Where a pump's cord leaves the foot of a protein skimmer, a plug has to close the slot round it. The slot is 11 mm wide with a round inner end, in a 6 mm plate that stands 5 mm above the sump's floor; a flat flange lies on top. Taking as datum the point where the cord's centre crosses the plate's top face, the slot's inner end is 9 mm behind it. The slot must be closed to at least 27 mm in front, where the flange's 119 mm opening has ended, and the plate's edge comes at 36 mm at the nearest. The 7.8 mm cord arrives 40 degrees below level, may not bend tighter than 30 mm radius, and must leave level without touching the flange. Its plug is already fitted. The seawater inside presses with no more than 0.04 bar, and a small leak does no harm. Yearly need: 1,500.

A soft plug can fill the slot and grip the cord at once, so this is a silicone moulding. Silicone stands seawater and lets the core with its curved cord way be pulled out.

- **Outside:** the slot's own plan, 11.6 mm wide, so it is squeezed 0.6 mm. It is 6 mm deep and ends flush under the flange. It reaches 30 mm forward, 3 mm past the point that must be closed and at least 6 mm short of the plate's edge.
- **Cord way:** 7.5 mm bore for the 7.8 mm cord, for a light grip. It follows the 40-degree dive, then a 30 mm bend to level.
- **Depth of the bend:** 30 x (1 - cos 40°) = 7 mm. The cord's top therefore runs 3 mm under the flange, and the way breaks out through the underside.
- **Fitting:** the plug can't pass a 7.5 mm hole, so one side is slit with a knife after moulding and the grommet is opened round the cord.

CAD program (CadQuery, mm):

```python
"""Cord grommet."""

from math import cos, radians, sin
import cadquery as cq

BASE_T = 6
CORD_D, CORD_BEND = 7.8, 30  # 18/3 SJTW, and the radius of its bend
CORD_DIVE = 40
BOOT_AT = 8
CORD_SLOT, GROMMET_X, GROMMET_GRIP, CORD_GRIP = 11, (-9, 30), 0.6, 0.3


def polar(r, angle):
    return r * cos(radians(angle)), r * sin(radians(angle))


def cord_slot(width, end):
    """The plan of the cord's slot, along x from its round inner end."""
    x = GROMMET_X[0] + CORD_SLOT / 2
    return (
        cq.Workplane("XY")
        .moveTo(end, -width / 2)
        .lineTo(x, -width / 2)
        .threePointArc((x - width / 2, 0), (x, width / 2))
        .lineTo(end, width / 2)
        .close()
    )


def cord_way():
    """The cord's room in the grommet: down through the deck at z = 0, and round to the level."""
    start_x, start_z = polar(BOOT_AT, 180 - CORD_DIVE)
    centre_x, centre_z = polar(CORD_BEND, 90 - CORD_DIVE)
    mid_x, mid_z = polar(CORD_BEND, -90 - CORD_DIVE / 2)
    level = centre_z - CORD_BEND
    path = (
        cq.Workplane("XZ")
        .moveTo(start_x, start_z)
        .lineTo(0, 0)
        .threePointArc((centre_x + mid_x, centre_z + mid_z), (centre_x, level))
        .lineTo(centre_x + GROMMET_X[1], level)
    )
    across = cq.Plane(
        origin=(start_x, 0, start_z),
        xDir=(0, 1, 0),
        normal=(-start_x, 0, -start_z),
    )
    return cq.Workplane(across).circle((CORD_D - CORD_GRIP) / 2).sweep(path)


grommet = (
    cord_slot(CORD_SLOT + GROMMET_GRIP, GROMMET_X[1])
    .extrude(-BASE_T)
    .cut(cord_way())
)

result = grommet
```
